Grippers bolt to this last part of a robot arm and plug into its side. Depths are from the tool face.

- Tool face: ISO 9409-1-50-4-M6, threads at 45° and every 90°, pin hole at 0°.
- Arm side: a collar meets the part at 29 mm depth. Its 45.97 mm spigot, with a 38 mm bore and an O-ring at 27.2 mm, reaches 25.5 mm. Six M2.5 screws on a 53 mm circle, from 30° every 60°, reach 24 mm. A 3 mm dowel at 180° on that circle reaches 25 mm.
- Inside: a 44 mm round circuit board, 1.6 mm thick, on 3 mm spacers, with 8 mm connectors toward the arm. Three M2 × 10 screws on a 37 mm circle, at 0°, 120° and 240°.
- Two M8 × 0.5 panel sockets side by side, facing outward at 0°.
- Loads: 3 kg centred 100 mm out, or 150 N on the face.
- Splash and frequent tool changes; 500 a year.

The standard face and the bore that takes the spigot must share an axis, so this is a turned part, in 6061 bar. 

The body is a 70 mm drum, hollowed to 46 mm from the arm side. That bore fits the spigot, seals on its O-ring and houses the board. It stops 14 mm short of the tool face. The M6 threads are 8 mm deep, and their drill points reach 11 mm, so 3 mm of metal still closes the drum. Under the 6 mm deep centring recess, 8 mm remains.

A flat milled 32 mm from the axis gives both sockets a sealing face, 15 mm apart. The drum's 12 mm wall holds the collar's screws and dowel in blind holes.

A 150 N side push bends the joint with the collar by only 150 × 0.029 = 4.4 N m.

The part in build123d (millimetres):

```python
"""Tool flange. +z points out of the arm; the tool face lies at z = 45 and the collar's seam at z = 16, so a depth from the tool face is 45 - z."""

import math
from build123d import *

PITCH = {2: 0.4, 2.5: 0.45, 3: 0.5, 4: 0.7, 5: 0.8, 6: 1}
LEAD, SMALL_LEAD = 0.5, 0.3  # lead-in chamfers
SLIP = 0.03
BEARING_TIGHT = 0.01
BEARING_BOND = 0.02
DOWEL_TIGHT = 0.02


class LARGE:
    """Sizes of the drives in the arm's three large joints; this part uses none of them."""
    name, barrel, band = "Large", 98, 12
    collar, pilot, shoulder_bore = 93, 86, 63  # the driven link's end
    collar_screw, collar_screws, collar_screw_z = (4, 10), 12, 6.3
    flange_dowel, flange_dowel_r = (4, 10), 39
    flange_screw, flange_screws, flange_screw_r, flange_pocket = (4, 12), 8, 19, (48, 60)
    shaft_dowel, shaft_dowel_r, shaft_dowel_angles = (5, 12), 20, (0, 135)  # shaft to flange, which fits one way only
    face_ring, body_ring = 66, 76.5  # O-ring bores
    mouth, body = 93, 78  # the carrier's flange and body
    mount_screw, tie_screw, mount_places, mount_r, mount_dowel = (3, 25), (3, 12), 16, 43.25, (3, 8)
    main, main_pitch, main_roller, shim, seal = (50, 80, 13), 64.3, 4.9, 70, (60, 72, 4)  # crossed roller bearing in an H7 seat, its shim's bore, lip seal
    ratio, spline, spline_width, teeth_d, cup, cup_gap = 120, 70, 7.5, 50.8, 21.3, 3  # strain wave cup set 20
    spline_screw, spline_screws, spline_screw_r = (3, 12), 16, 31
    boss, cup_screw, cup_screws, cup_screw_r, cup_bore, cup_dowel, cup_dowel_r = 32, (5, 12), 8, 12, 16, (3, 8), 13.5
    tube_bore, tube_seal, tube_bearing, tube_ring = 14, (15, 21, 3), (15, 21, 4), 17  # the cable tube, its lip seal and its 6702
    bearing, bearing_ring, shaft_bore, drive_flat = (25, 37, 7), 28.8, 18, 0.8  # 6805
    stator, stator_bore, stack, winding, stator_rim, rotor_bore = 70, 51, 10, 5, 2, 40  # frameless motor 70 x 10
    brake, brake_length, brake_screw, brake_screw_r, brake_grip = 56, 12, (2.5, 12), 24.5, 8
    end_d, end_pilot, end_screw, plug_slot, lead_r, lead_notch = 73, 70.5, (3, 8), 20, 30.8, 14  # brake housing
    board, board_hole, reader_hole, post_screw, post_r, spacer = 70, 15, 18, (3, 12), 31.3, (6, 4)
    sockets = {"power": (0, 17, -33), "control": (11, 16, -31), "bus": (-12, 17, -29.5)}  # x, and the mouths' y toward the bore and toward the link
    ways, peg, peg_x, peg_back = [(x, height) for x in (3, 0, -3) for height in (2.2, 5.2)], 3, (0,), 4.68  # Micro-Fit 3.0, six ways, plus and return in turn
    harness, bundle = 5, [(1.6, 0), (0, 0), *[(x, k * y) for x, y in ((1.17, 1.3), (-0.27, 1.73), (-1.52, 0.88)) for k in (1, -1)]]  # the packed leads, and where each lies
    motor_plug, motor_leads, encoder_plug = 10, 3.9, (-10.5, -28)


class SMALL:
    """Sizes of the drives in the arm's three small joints; this part uses only barrel, its outer diameter, and spacer."""
    name, barrel, band = "Small", 70, 9
    collar, pilot, shoulder_bore = 66, 60, 38  # the driven link's end
    collar_screw, collar_screws, collar_screw_z = (3, 8), 8, 4.7
    flange_dowel, flange_dowel_r = (3, 8), 26.5
    flange_screw, flange_screws, flange_screw_r, flange_pocket = (3, 12), 6, 11.5, (30, 36)
    shaft_dowel, shaft_dowel_r, shaft_dowel_angles = (2.5, 10), 12.3, (0, 120)  # shaft to flange, which fits one way only
    face_ring, body_ring = 41, 53.5  # O-ring bores
    mouth, body = 65.5, 55  # the carrier's flange and body
    mount_screw, tie_screw, mount_places, mount_r, mount_dowel = (2.5, 20), (2.5, 10), 12, 30.1, (2.5, 8)
    main, main_pitch, main_roller, shim, seal = (30, 55, 10), 42.1, 3.8, 45, (38, 48, 4)  # crossed roller bearing in an H7 seat, its shim's bore, lip seal
    ratio, spline, spline_width, teeth_d, cup, cup_gap = 80, 50, 6, 35.56, 18.5, 2  # strain wave cup set 14
    spline_screw, spline_screws, spline_screw_r = (3, 12), 6, 22
    boss, cup_screw, cup_screws, cup_screw_r, cup_bore, cup_dowel, cup_dowel_r = 23, (3, 10), 6, 8.5, 11, (3, 6), 8.75
    tube_bore, tube_seal, tube_bearing, tube_ring = 9, (10, 14, 3), (10, 15, 4), 11.6  # the cable tube, its lip seal and its 6700
    bearing, bearing_ring, shaft_bore, drive_flat = (17, 26, 5), 19.9, 12, 0.4  # 6803
    stator, stator_bore, stack, winding, stator_rim, rotor_bore = 50, 35, 8, 4, 1.6, 26  # frameless motor 50 x 8
    brake, brake_length, brake_screw, brake_screw_r, brake_grip = 39, 9, (2, 8), 16.8, 5
    end_d, end_pilot, end_screw, plug_slot, lead_r, lead_notch = 53, 50.5, (2.5, 6), 16, 21.7, 10  # brake housing
    board, board_hole, reader_hole, post_screw, post_r, spacer = 50, 11, 15, (2, 10), 22.2, (4, 3)
    sockets = {"power": (0, 12.7, -23.5), "control": (7.2, 12.5, -22), "bus": (-8.4, 14, -21)}  # x, and the mouths' y toward the bore and toward the link
    ways, peg, peg_x, peg_back = [(x, height) for height in (2.4, 4.9) for x in (-1.25, 1.25)], 1.7, (-1.25, 1.25), 3.2  # Nano-Fit, four ways in and two out
    harness, bundle = 3.8, [(1.23, -0.4), (-0.3, -0.84), (-0.75, 0.86), (0.75, 0.86)]  # the packed leads, and where each lies
    motor_plug, motor_leads, encoder_plug = 7.5, 3, (-8.2, -19.5)


CAP_RIM = -3
CARRIER_FRONT = -8
MAIN_FRONT = -6
SHAFT_FRONT = -4
FLANGE_WEB = 2
MAGNET_OVER = 2
TIES = 4
BOARD_T = 1.6
READER_T = 1
GRIP = 0.4
BUSH_WALL = 1.2


def circle(r, count, start=0):
    return [(r * math.cos(a), r * math.sin(a)) for a in (math.radians(start + 360 * k / count) for k in range(count))]


for j in (LARGE, SMALL):  # places inside the arm's drives; this part uses none of them
    j.face = j.band + 1
    j.main_back = MAIN_FRONT - j.main[2]
    j.seat = j.main_back - 3
    j.groove = j.seat - 5
    j.cup_face = j.main_back - j.cup_gap
    j.cup_wall, j.cup_relief = 0.012 * j.teeth_d, j.cup_face + 0.3 * j.cup_gap
    j.boss_back = j.cup_face - 7 * j.cup_wall
    j.mount_tap = j.mount_screw[1] - CAP_RIM + j.seat + 0.7
    j.tie_tap = j.tie_screw[1] - CAP_RIM + CARRIER_FRONT + 1
    j.flange_tap = j.flange_screw[1] - FLANGE_WEB + SHAFT_FRONT + 2 * PITCH[j.flange_screw[0]]
    j.shaft_dowel_end, j.cup_dowel_end = FLANGE_WEB - LEAD - j.shaft_dowel[1], j.boss_back + 0.2 + j.cup_dowel[1]
    j.bearing_seat, j.flat, j.tube = (j.bearing[1] + BEARING_BOND) / 2, j.bearing[0] / 2 - j.drive_flat, j.tube_bearing[0]
    j.hub_bore = j.bearing[0] + BEARING_TIGHT + BEARING_BOND
    j.spline_front = j.cup_face - j.cup
    j.spline_back = j.spline_front - j.spline_width
    j.front_bearing = j.spline_back - 1.5
    j.wall_back = j.front_bearing - j.bearing[2]
    j.stack_front = j.wall_back - 0.7 - j.winding
    j.stack_back = j.stack_front - j.stack
    j.rotor_front, j.rotor_back = j.stack_front + MAGNET_OVER, j.stack_back - MAGNET_OVER
    j.rear_bearing = j.rotor_back - 0.5
    j.rear_back = j.rear_bearing - j.bearing[2]
    j.floor_front, j.floor_back = j.stack_back - j.winding - 1, j.rear_back - 1
    j.end_screw_z = j.floor_back - 2.2
    j.carrier_back = j.end_screw_z - j.end_screw[0] - 1.5
    j.brake_back = j.floor_back - j.brake_length
    j.hub_back, j.shaft_back, j.tracks = j.brake_back + 3.3, j.brake_back + 1.3, j.brake_back - 0.5
    j.reader = j.brake_back - 1
    j.tube_back = j.reader - READER_T + 0.3
    j.board_z = j.reader - READER_T - j.spacer[1]
    j.board_top = j.board_z - BOARD_T
    j.throat, j.neck = (j.harness - GRIP) / 2, (j.harness - GRIP) / 2 + BUSH_WALL
    j.tie_at = circle(j.mount_r, TIES)
    j.mount_at = [p for k, p in enumerate(circle(j.mount_r, j.mount_places)) if k % (j.mount_places // TIES)]
    j.dowel_at = circle(j.mount_r, 1, 180 / j.mount_places)
    j.spline_at = circle(j.spline_screw_r, j.spline_screws)
    j.cup_at = circle(j.cup_screw_r, j.cup_screws)
    j.flange_at = circle(j.flange_screw_r, j.flange_screws, 180 / j.flange_screws)
    j.cup_dowel_at = circle(j.cup_dowel_r, 2, 180 / j.cup_screws)
    j.shaft_dowel_at = [circle(j.shaft_dowel_r, 1, angle)[0] for angle in j.shaft_dowel_angles]
    j.brake_at = circle(j.brake_screw_r, 3, 90)
    j.post_at = circle(j.post_r, 4, 45)
    j.collar_angles = [360 * (k + 0.5) / j.collar_screws for k in range(j.collar_screws)]
TOOL_SEAM = 16
DRUM_FACE = 38.5
TOOL_FACE = 45
DRUM_ROOM = 46
DRUM_FLOOR = 31
ISO_RIM, ISO_RECESS, ISO_DEPTH, ISO_R, ISO_THREAD, ISO_TAP, ISO_PIN, ISO_PIN_DEPTH = 63, 31.5, 6, 25, 6, 8, 6, 7  # ISO 9409-1-50-4-M6
TOOL_SCREW, TOOL_SCREW_Z, TOOL_SCREW_R, TOOL_DOWEL = (2.5, 8), 13, 26.5, (3, 8)
TOOL_SCREW_AT, TOOL_DOWEL_AT = circle(TOOL_SCREW_R, 6, 30), circle(TOOL_SCREW_R, 1, 180)
SOCKET_D = 8
SOCKET_FLAT = 32
SOCKET_Y = 7.5
SOCKET_Z = 25
TOOL_POST = (2, 10)
TOOL_POST_AT = circle(18.5, 3)
TOOL_SPACER = SMALL.spacer
DOWN = (Align.CENTER, Align.CENTER, Align.MAX)


def chamfered(points):
    """A profile of (r, z); a third value chamfers that corner."""
    out = []
    for k, (r, z, *size) in enumerate(points):
        for other in (points[k - 1], points[(k + 1) % len(points)]) if size else [None]:
            share = size[0] / math.dist((r, z), other[:2]) if other else 0
            out.append((r + share * (other[0] - r), z + share * (other[1] - z)) if other else (r, z))
    return out


def half_section(points):
    with BuildSketch(Plane.XZ) as sketch:
        with BuildLine():
            Polyline(*chamfered(points), close=True)
        make_face()
    return sketch.sketch


def turned(points):
    with BuildPart() as part:
        revolve(half_section(points), Axis.Z)
    return part.part


def on(points, z, flip=False):
    """Places on the plane z that look up, or down if flipped."""
    return [Pos(x, y, z) * Rot(180 * flip, 0, 0) for x, y in points]


def drilled(places, d, depth):
    with Locations(*places):
        Cylinder(d / 2, depth, align=DOWN, mode=Mode.SUBTRACT)


def tapped(places, d, depth, through=False):
    """A thread, with the tap drill three pitches deeper if it is blind."""
    core, deeper = d - PITCH[d], depth + 3 * PITCH[d]
    blind = [] if through else [(core / 2, -depth), (core / 2, -deeper)]
    hole = turned([(0, 0), (d / 2, 0), (d / 2, -depth), *blind, (0, -depth if through else -deeper)])
    add([place * hole for place in places], mode=Mode.SUBTRACT)


def tool_flange_profile():
    r, rim = SMALL.barrel / 2, (ISO_RIM - SLIP) / 2
    return [(0, DRUM_FLOOR), (DRUM_ROOM / 2, DRUM_FLOOR), (DRUM_ROOM / 2, TOOL_SEAM, LEAD), (r, TOOL_SEAM, SMALL_LEAD), (r, DRUM_FACE, LEAD), (rim, DRUM_FACE),
            (rim, TOOL_FACE, LEAD), (ISO_RECESS / 2, TOOL_FACE, LEAD), (ISO_RECESS / 2, TOOL_FACE - ISO_DEPTH), (0, TOOL_FACE - ISO_DEPTH)]


SOCKET_AT = [Pos(SOCKET_FLAT, k * SOCKET_Y, SOCKET_Z) * Rot(0, 90, 0) for k in (1, -1)]

with BuildPart() as flange:
    revolve(half_section(tool_flange_profile()), Axis.Z)
    tapped(on(circle(ISO_R, 4, 45), TOOL_FACE), ISO_THREAD, ISO_TAP)
    drilled(on([(ISO_R, 0)], TOOL_FACE), ISO_PIN, ISO_PIN_DEPTH)
    split(bisect_by=Plane.YZ.offset(SOCKET_FLAT), keep=Keep.BOTTOM)
    drilled(SOCKET_AT, SOCKET_D, SOCKET_FLAT / 2)
    tapped(on(TOOL_SCREW_AT, TOOL_SEAM, True), TOOL_SCREW[0], TOOL_SCREW[1] - TOOL_SEAM + TOOL_SCREW_Z + 1)
    drilled(on(TOOL_DOWEL_AT, TOOL_SEAM, True), TOOL_DOWEL[0] - DOWEL_TIGHT, TOOL_DOWEL[1] / 2)
    tapped(on(TOOL_POST_AT, DRUM_FLOOR, True), TOOL_POST[0], TOOL_POST[1] - BOARD_T - TOOL_SPACER[1] + 1)

result = flange.part
```
